A roller chain lifts the saw's hood at 150 mm/s, and the cabinet may be open meanwhile. Design the cover that keeps fingers off the right-hand chain. To ISO 13857, a gap of up to 4 mm stops a fingertip.

x counts rightward from the machine's middle, y backward from the splash wall's front, z from the floor.

- Chain, idler and tightener fill x 460 to 527, y 42 to 122, from z 683 up.
- The chain leaves through the roof, whose underside is at z 1,838, by an opening from x 455 to 500 that ends at y 130.
- The splash wall's back is at y 2.
- A steel post fills x 498 to 618, y 2 to 42. From it a 40 mm square tube runs inward under the roof, at the same y.
- Room: x 452 to 562, y up to 140.

The cover must come off backward with the chain in place. Dry air, up to 35 °C. 40 a year.

Splash wall and roof shut the chain in at the front and top, the post outside up to y 42. The guard closes the rest. Being open toward the front, it draws off backward past the chain.

It is 1.5 mm DC01, laser-cut, bent and painted yellow. Three upright bends make a channel with a foot, and the floor is folded in from the inner leg.

The legs stand 74.5 mm apart inside, which leaves 2.5 mm to the idler's side and 5 mm to the tightener. The back lies at y 130, in line with the edge of the roof's opening. The floor at z 660 is 21 mm below the lowest part.

The edges end 4 mm short of splash wall and roof, and the notches keep 4 mm from post and tube. So nothing rubs, and no fingertip gets in. The foot, 28 mm wide, lies on the post's back and has three holes for M5 screws.

The part in FreeCAD (millimetres):

```python
"""Right chain guard."""

import FreeCAD as App
import Part
from FreeCAD import Vector
import math

SKIN, THIN = 2, 1.5  # sheet of splash wall and roof; of this guard
HALF_W = 620
CABINET_Z = 1840
TUBE = 40
POST_W = 120
FRAME_X, FRAME_TOP = HALF_W - SKIN, CABINET_Z - SKIN
POST_IN = FRAME_X - POST_W
POST_BACK = SKIN + TUBE
GUARD_X, GUARD_Y, GUARD_Z, GUARD_SCREWS = (456, 532, 560), 130, 660, [(548, 702 + 525 * i) for i in range(3)]  # inner leg, outer leg, foot; back; floor
GUARD_GAP = 4
CLEAR = {3: 3.2, 4: 4.5, 5: 5.5, 6: 6.6, 8: 9, 10: 11, 12: 13.5, 16: 17.5, 20: 22}
PLANES = {"x": App.Rotation(Vector(1, 1, 1), 120), "y": App.Rotation(Vector(1, 0, 0), 90), "z": App.Rotation()}
WAYS = {"x": Vector(1, 0, 0), "y": Vector(0, 1, 0), "z": Vector(0, 0, 1)}


def prism(face, start, end, axis="z"):
    face.Placement = App.Placement(WAYS[axis] * start, PLANES[axis])
    return face.extrude(WAYS[axis] * (end - start))


def outline(*corners):
    """A polygon; a third number rounds that corner, which must be square."""
    points = [Vector(c[0], c[1], 0) for c in corners]
    ends = []
    for i, (corner, p) in enumerate(zip(corners, points)):
        r = corner[2] if len(corner) == 3 else 0
        back = (points[i - 1] - p).normalize() * r
        ahead = (points[(i + 1) % len(points)] - p).normalize() * r
        ends.append((p + back, p + (back + ahead) * (1 - math.sqrt(0.5)), p + ahead))
    edges = []
    for corner, (start, middle, end), following in zip(corners, ends, ends[1:] + ends[:1]):
        if len(corner) == 3:
            edges.append(Part.Arc(start, middle, end).toShape())
        edges.append(Part.LineSegment(end, following[0]).toShape())
    return Part.Face(Part.Wire(edges))


def folded(face, t):
    """Section of bent sheet. The metal lies left of the line; bends have an inner radius of t, or a corner's third number."""
    points = [Vector(c[0], c[1], 0) for c in face]
    ways = [(b - a).normalize() for a, b in zip(points, points[1:])]
    lefts = [Vector(-w.y, w.x, 0) for w in ways]
    near, far = [], []
    for corner, p, before, after in zip(face, points, lefts[:1] + lefts, lefts + lefts[-1:]):
        q, turn, r = p + (before + after) * (t / (1 + before.dot(after))), before.cross(after).z, (*corner, t)[2]
        bent = abs(turn) > 1e-6
        near.append((p.x, p.y, r + t * (turn > 0))[:2 + bent])
        far.append((q.x, q.y, r + t * (turn < 0))[:2 + bent])
    return outline(*near, *reversed(far))


(inner, outer, foot), front = GUARD_X, SKIN + GUARD_GAP
post, behind, member = POST_IN - GUARD_GAP, POST_BACK + GUARD_GAP, FRAME_TOP - TUBE - GUARD_GAP

# with post, splash wall and roof it shuts the chain in on all sides
guard = prism(folded([(inner + THIN, front), (inner + THIN, GUARD_Y), (outer, GUARD_Y), (outer, POST_BACK), (foot, POST_BACK)], THIN), GUARD_Z + 2 * THIN, FRAME_TOP - GUARD_GAP)
floor = prism(folded([(inner, GUARD_Z + TUBE), (inner, GUARD_Z), (outer + THIN, GUARD_Z)], THIN), front, GUARD_Y - 2 * THIN, "y")
guard = guard.fuse(floor).removeSplitter()

cuts = [
    prism(outline((post, 0), (foot, 0), (foot, behind), (post, behind, 10)), GUARD_Z, GUARD_Z + THIN),
    prism(outline((0, member), (behind, member, 10), (behind, FRAME_TOP), (0, FRAME_TOP)), inner, inner + THIN, "x"),
]
cuts += [Part.makeCylinder(CLEAR[5] / 2, THIN, Vector(x, POST_BACK, z), WAYS["y"]) for x, z in GUARD_SCREWS]

result = guard.cut(cuts).removeSplitter()
Part.show(result)
```
